Design the push rod of a sealant gun. It carries 1,500 N from a gripping plate to the piston and is drawn back by hand. It should also hang the gun from a 30 mm ladder rung.

Datum is the frame's front face. The barrel's mouth lies 371.5 mm ahead. The rod slides in two 8.3 mm guides, centred 7 mm ahead and 63 mm behind, and through hardened plates with holes of 8.2 and 8.3 mm that bite it. The rear plate, whose countersunk hole has its 8.3 mm edge 76 mm behind at the end of the stroke, holds the full thrust at 18 mm off the axis.

At the tip go a steel washer with a 6.1 mm hole, a piston and a thin M6 nut with its washer, 6.3 mm in all. The forward stroke must end against the rear plate, with the tip about 2 mm inside the mouth. The rod enters from the rear, tip first. Wet sites; 30,000 a year.

The holes call for 8 mm bar; the load settles the steel. Held 18 mm off its axis, the rod bends with 27 N m, and 27,000 / 50.3 mm³ = 540 MPa. Mild steel would stay bent, so it is 42CrMo4, tempered as sold. It needs no quench, which keeps it straight. With the piston forward, about 350 mm stands free and buckles at some 3.3 kN with pinned ends.

The tip is turned down to M6 over 7 mm, enough for the stack. The shoulder behind it takes the thrust, not the nut.

The rear end is bent through 170° at a radius of 21.5 mm. That leaves 35 mm inside the hook for the rung.

Just ahead of the hook, 448.5 mm from the tip, one blow pinches up an ear 1.5 mm high. It can't pass the 8.3 mm hole and so ends the stroke. The rod is zinc plated and baked.

The part in CadQuery (millimetres):

```python
"""Rod, with x rearward along its axis and the origin where the hook's bend begins.

HOOK_X and EAR_X count from the frame's front face, with the rod 31 mm short of the end of its forward stroke.
"""

import math

import cadquery as cq

ROD_D = 8
ROD_L = 455
ROD_CHAMFER = 0.8
HOOK_X, HOOK_R, HOOK_ANGLE, HOOK_TAIL = 116.5, 21.5, 170, 14.5
EAR_X, EAR_L, EAR_T, EAR_H = 110, 6, 2, 1.5  # ends the stroke on the brake plate, with the piston short of the nozzle
PINCH_D, PINCH_Y = 5, 4.8  # the dents whose metal makes the ear
TIP_D = 6
TIP_L = 7
pinched = True


def hook_point(angle):
    a = math.radians(angle)
    return HOOK_R * math.sin(a), HOOK_R * (1 - math.cos(a))


shoulder = TIP_L - ROD_L
path = (
    cq.Workplane("XY")
    .moveTo(shoulder, 0)
    .lineTo(0, 0)
    .threePointArc(hook_point(HOOK_ANGLE / 2), hook_point(HOOK_ANGLE))
    .polarLine(HOOK_TAIL, HOOK_ANGLE)
)
rod = cq.Workplane("YZ", origin=(shoulder, 0, 0)).circle(ROD_D / 2).sweep(path)
rod = rod.faces("%PLANE").faces(">X").edges().chamfer(ROD_CHAMFER)

tip = cq.Workplane("YZ", origin=(shoulder, 0, 0)).circle(TIP_D / 2).extrude(-TIP_L)
rod = rod.union(tip)

if pinched:
    for z in (EAR_T / 2, -EAR_T / 2 - ROD_D):
        dent = (
            cq.Workplane("XY", origin=(EAR_X - HOOK_X, PINCH_Y, z))
            .circle(PINCH_D / 2)
            .extrude(ROD_D)
        )
        rod = rod.cut(dent)
    profile = (
        cq.Sketch()
        .trapezoid(EAR_L + 2 * EAR_H, 2 * EAR_H, 45)
        .vertices(">Y")
        .fillet(EAR_H)
    )
    ear = (
        cq.Workplane("XY", origin=(EAR_X - HOOK_X, ROD_D / 2, 0))
        .placeSketch(profile)
        .extrude(EAR_T / 2, both=True)
    )
    rod = rod.union(ear)

result = rod
```
